On each side of a screen clamp a sliding piece sets where its jaw works. It rides on two 25 mm rods, the lower one 95 mm below the upper, in flanged bushings 40 mm across and 59 mm long, each with four M5 screws on a 51 mm circle. A hand-turned 16 mm screw, 70 mm to one side of the rods and level with their middle, moves it through a bronze nut: 24 mm body, two M5 screws 36 mm apart, one above the other. Midway between the rods it holds an air cylinder by an M24 threaded stub; the cylinder pushes the jaw outward with up to 560 N. The rods' spacing can vary by a few tenths. Indoors, 120 a year.

The forces are small: 560 N acts 70 mm from the adjusting screw, so the piece is cocked with 39 N m, which the long bushings take. A flat plate of 12 mm S235 is enough, and laser cutting gives its outline without tooling.

The shape follows the holes. Lobes of 33 mm radius leave 5 mm outside the bushings' M5 threads, and a round nose of the same radius reaches out to the nut. About 15 mm remains between each bushing and the cylinder's hole.

The upper bushing's seat is bored to 40 mm and locates the piece. The lower one is 40.5 mm, so that its bushing can find its own rod before the screws are tightened; two tight seats would bind if the rods were slightly off. Stub and nut pass through 24.5 mm holes. The upper seat and all ten M5 threads are cut in one set-up on the mill.

The part in build123d (millimetres):

```python
"""Carrier, lying flat: y points up, x toward the adjusting screw, and the origin is 55 mm above the upper rod."""

import math
from build123d import *

PLATE_T = 12
ROD_ZS = (-55, -150)
MID_Z = sum(ROD_ZS) / 2
SCREW_X = 70
NOSE_R = 33
LOBE_R = 33
NUT_HOLES = 36
BUSHING_D = 40
BUSHING_CIRCLE = 51
BUSHING_FLOAT = 0.5                                 # the lower bushings find their rod in wider seats before their screws are tightened
JAW_STUB = 24


def sin(degrees):
    return math.sin(math.radians(degrees))


def cos(degrees):
    return math.cos(math.radians(degrees))


def polar(radius, angle):
    return radius * cos(angle), radius * sin(angle)


def circle_of(diameter, count, start=0):
    return [polar(diameter / 2, start + 360 * k / count) for k in range(count)]


SIDES = (-1, 1)
RODS = [(0, z) for z in ROD_ZS]
BUSHING_SCREWS = [(x, y + z) for z in ROD_ZS for x, y in circle_of(BUSHING_CIRCLE, 4, 45)]
NUT_SCREWS = [(SCREW_X, MID_Z + s * NUT_HOLES / 2) for s in SIDES]


def holes(spots, diameter):
    with Locations(*spots):
        Hole(diameter / 2)


def nose():
    """The round nose about the adjusting screw."""
    with BuildSketch() as sketch:
        with Locations((SCREW_X, MID_Z)):
            Circle(NOSE_R)
            Rectangle(SCREW_X, 2 * NOSE_R, align=(Align.MAX, Align.CENTER))
    return sketch.sketch


with BuildPart() as piece:
    with BuildSketch():
        with Locations((0, MID_Z)):
            SlotCenterToCenter(ROD_ZS[0] - ROD_ZS[1], 2 * LOBE_R, rotation=90)
        add(nose())
    extrude(amount=PLATE_T)
    holes(RODS[:1], BUSHING_D)
    holes(RODS[1:], BUSHING_D + BUSHING_FLOAT)
    holes([(0, MID_Z), (SCREW_X, MID_Z)], JAW_STUB + 0.5)
    holes(BUSHING_SCREWS + NUT_SCREWS, 5)

result = piece.part
```
